A bevel pinion in a small model vehicle's gearbox needs its two bearings held truly in line. The gearbox is split lengthwise through the pinion's axis, so its own bore is never quite round. This part sits between. Distances run along the axis from the crown gear's centre.

- Bearings: flanged, 5 x 13 x 4 mm, flanges 15 x 1 mm. Their outer faces are at 23 and 40 mm, flanges outermost.
- Gearbox neck: two halves closing round the part, with an 18 mm bore from 26 to 36.7 mm. Inside the neck is a 22 mm wide room.
- The crown gear sweeps out to 21.3 mm. Behind, a joint's hub, 12 mm across, begins at 41 mm.
- 179 N sideways on the front bearing at the peak, and about 16 N of thrust away from the crown gear.
- Grease inside, damp outside; 50 a year.

One bore made in one setting keeps both bearings in line whatever the split housing does. The part is therefore a single turned spool, 15 mm long, with a 13 mm bore right through. The bearing flanges rest on its two ends.

Its waist is 18 mm, to suit the neck, which leaves a 2.5 mm wall round the bearings. A rim at each end, 2 mm thick, holds it lengthwise. The inner rim is 21 mm across, so it fits the 22 mm room with clearance, and the pinion's thrust pushes it against the neck. The outer rim is 22 mm. The waist is 11 mm long on a 10.7 mm neck, so the halves close without jamming on the rims.

Acetal turns cleanly to a bearing fit and does not swell in the damp as nylon does. The edges of the bore are chamfered to lead the bearings in.

The part in FreeCAD (millimetres):

```python
"""Pinion nose. A spool for the pinion's two bearings; z = 0 is the end inside the housing."""

from math import hypot
import FreeCAD as App
import Part
from FreeCAD import Vector

LEAD_IN = 0.3
PINION_BEARING, PINION_FLANGE = (5, 13, 4, 7.6, 11.2), (15, 1)  # F695-2RS
PINION_SPAN = 17
NOSE_FLANGE_D = 21
NOSE_WAIST_D = 18
NOSE_HEAD_D = 22
NOSE_RIM = 2
NOSE_L = PINION_SPAN - 2 * PINION_FLANGE[1]


def chamfered(points):
    """The corners (a, b) or (a, b, chamfer) of a closed profile, with each chamfer as its two ends."""
    corners = []
    for k, (a, b, *size) in enumerate(points):
        for c, d, *_ in (points[k - 1], points[(k + 1) % len(points)]) if size else ():
            share = size[0] / hypot(c - a, d - b)
            corners.append((a + (c - a) * share, b + (d - b) * share))
        corners += [] if size else [(a, b)]
    return corners


def half_section(points):
    """Half the section of a round piece about Z, through (diameter, z) or (diameter, z, chamfer)."""
    corners = [Vector(x, 0, z) for x, z in chamfered([(d / 2, *rest) for d, *rest in points])]
    return Part.Face(Part.makePolygon(corners + corners[:1]))


seat = PINION_BEARING[1]
nose = half_section([(seat, 0, LEAD_IN), (NOSE_FLANGE_D, 0, LEAD_IN), (NOSE_FLANGE_D, NOSE_RIM), (NOSE_WAIST_D, NOSE_RIM),
                     (NOSE_WAIST_D, NOSE_L - NOSE_RIM), (NOSE_HEAD_D, NOSE_L - NOSE_RIM), (NOSE_HEAD_D, NOSE_L, 0.5),
                     (seat, NOSE_L, LEAD_IN)]).revolve(Vector(0, 0, 0), Vector(0, 0, 1), 360)

result = nose
Part.show(result)
```
